Two motor rods move a finger through one rigid link, which also curls the outer joint. Positions are for the straight finger: origin on its swing axis, y to the back, z to the tip.
- Pivot on the knuckle block: 2 mm pin at (−7.5, 7), in a slot 3.4 mm wide.
- Pivot on the outer finger piece: 2 mm pin at (0.5, 56.5), in a slot 3.4 mm wide. Both pins are fixed in those pieces.
- Between them the link lies in a channel 4 mm wide, open toward the palm, its floor at y = 4.8.
- Two more 2 mm pins cross the link's way: the knuckle's at (−2.5, 11), bare, and the middle joint's at (−4.5, 61), in a hub 4.4 mm across.
- The rods' ball joints sit on a 2 mm cross rod at (−12.9, 10), 9 mm to each side. The balls' inner faces are 13 mm apart, and a 1.5 mm spacer stands between each of them and the link.
- At stall each rod pulls with 40 N in a half-closed grip and up to 120 N at full bend: both together to bend, or in opposition to swing the finger.
- 400 a year, indoors.

The slots decide the thickness: 3 mm, which leaves 0.2 mm on each side. Strength must come from depth, but there is little room for more: the bar passes the knuckle's pin with 0.28 mm to spare when the finger is straight, and the middle joint's hub with some 0.36 mm at full bend. In a half-closed, stalled grip the outer pivot pushes back with 20 to 30 N along the link and about 10 N across it. That bends the bar by some 400 N mm beside the horn. The bar grows from 4 mm deep near the outer pivot to over 6 mm, and still has about 5.6 mm at the horn, so the stress is 400 / 15.7 mm³ = 25 MPa before any notch effect. A round throat of 4 mm radius between bar and horn keeps that effect small. At full bend the rods pull harder but on a shorter lever; I estimate up to 37 MPa, less than a tenth of the 500 MPa or so at which the link's aluminium yields.

The horn is 10 mm wide, since a 3 mm hole would let the cross rod rock when the rods pull in opposition.

I have it milled from aluminium 7075-T6, from both sides, since the horn stands 3.5 mm proud of each. The outline's inner corners beside the two pivot eyes may keep the cutter's radius, up to 2 mm; they lie well clear of the knuckle's pin and the middle joint's hub. Both pivot holes are reamed to 2.03 mm and turn on their pins with a little grease, since dry aluminium galls on steel. The cross rod only needs a 2.1 mm drilled hole.

The swing load rules out a print in PLA. At full bend the rods in opposition put 120 N × 18 mm = 2160 N mm on the web behind the horn, which is 3 mm thick and about 7.2 mm long. That bends it sideways with 2160 / 10.8 mm³ = 200 MPa, and printed PLA breaks at 50 MPa or less across its layers. Aluminium 7075-T6 yields at about 500 MPa, 2.5 times the load, so the web holds.

The same 2160 N mm goes on through the pivot's pin into the knuckle block. The block is 10 mm wide, so the two sides of its slot lie 6.7 mm apart from middle to middle, and each takes 2160 / 6.7 = about 320 N. I ask the block's designer to make pin and block for that.

Inside the link the pin is loaded harder. The link's hole bears on it over only 2.4 mm between the lead-ins, so its two halves push in opposite directions, 1.2 mm apart, with 2160 / 1.2 = 1800 N each. The pin must therefore be a hardened one. On the hole's wall that makes 1800 / 2.4 mm² = 750 MPa, 1.5 times the aluminium's yield. A hole's wall bears more than plain yield, since the metal round it holds it in, but there is no margin I can count on: this hole is the link's weak spot. Before the rest are milled, one link must be stalled in opposition at full bend, and its hole measured for wear.

The model, in CadQuery:

```python
"""Finger link, milled from aluminium 7075-T6."""

from math import acos, atan2, cos, degrees, dist, radians, sin
import cadquery as cq

LINK_ROOT = (-7.5, 7)  # pivot on the knuckle block
LINK_END = (0.5, 56.5)  # pivot on the outer finger piece
HORN = (-12.9, 10)  # cross rod in the link
PIN_FREE = 2.03
ROD_FREE = 2.1
LINK_W = 3
LINK_EYE_R, LINK_BAR, HORN_W = 2.5, 4, 10
LINK_BELLY, LINK_THROAT = (-3.7, 20, 3), (-12, 16.5, -4)  # the bar is deepest a little above the horn, and a round throat leads into the horn
LEAD_IN = 0.3


def polar(r, angle, about=(0, 0)):
    return about[0] + r * cos(radians(angle)), about[1] + r * sin(radians(angle))


def bearing_of(a, b):
    return degrees(atan2(b[1] - a[1], b[0] - a[0]))


def tangents(corners):
    """The straight runs of a belt laid anticlockwise round corners (u, v, r); r is negative in a hollow and 0 at a sharp corner."""
    runs = []
    for a, b in zip(corners, corners[1:] + corners[:1]):
        normal = bearing_of(a, b) - degrees(acos((a[2] - b[2]) / dist(a[:2], b[:2])))
        runs.append((polar(a[2], normal, a), polar(b[2], normal, b), normal))
    return runs


def outline(corners):
    """The closed profile of that belt."""
    runs = tangents(corners)
    profile = cq.Workplane("YZ").moveTo(*runs[-1][1])
    for corner, before, after in zip(corners, runs[-1:] + runs, runs):
        if corner[2]:
            turn = (after[2] - before[2]) % 360 - 360 * (corner[2] < 0)
            profile = profile.threePointArc(polar(corner[2], before[2] + turn / 2, corner), after[0])
        profile = profile.lineTo(*after[1])
    return profile.close()


def cross_hole(at, d, width):
    """The cutter for a hole across the digit with a lead-in at both mouths."""
    r, half = d / 2, width / 2
    return (
        cq.Workplane("XY", origin=(0, *at))
        .polyline([
            (-half, 0),
            (-half, r + LEAD_IN),
            (-half + LEAD_IN, r),
            (half - LEAD_IN, r),
            (half, r + LEAD_IN),
            (half, 0),
        ])
        .close()
        .revolve(360, (0, 0, 0), (1, 0, 0))
    )


bar = outline([(*LINK_ROOT, LINK_BAR / 2), LINK_BELLY, (*LINK_END, LINK_BAR / 2)]).extrude(LINK_W / 2, both=True)
arm = outline([(*LINK_ROOT, LINK_EYE_R), (*HORN, LINK_EYE_R)]).extrude(LINK_W / 2, both=True)
web = outline(
    [(*HORN, LINK_EYE_R), (*LINK_ROOT, LINK_BAR / 2), (*LINK_END, LINK_BAR / 2), LINK_THROAT]
).extrude(LINK_W / 2, both=True)  # web behind the horn
eye = cq.Workplane("YZ").moveTo(*LINK_END).circle(LINK_EYE_R).extrude(LINK_W / 2, both=True)
horn = cq.Workplane("YZ").moveTo(*HORN).circle(LINK_EYE_R + 0.1).extrude(HORN_W / 2, both=True)

link = (
    bar.union(arm)
    .union(web)
    .union(eye)
    .union(horn)
    .cut(cross_hole(LINK_ROOT, PIN_FREE, LINK_W))
    .cut(cross_hole(LINK_END, PIN_FREE, LINK_W))
    .cut(cross_hole(HORN, ROD_FREE, HORN_W))
)

result = link
```
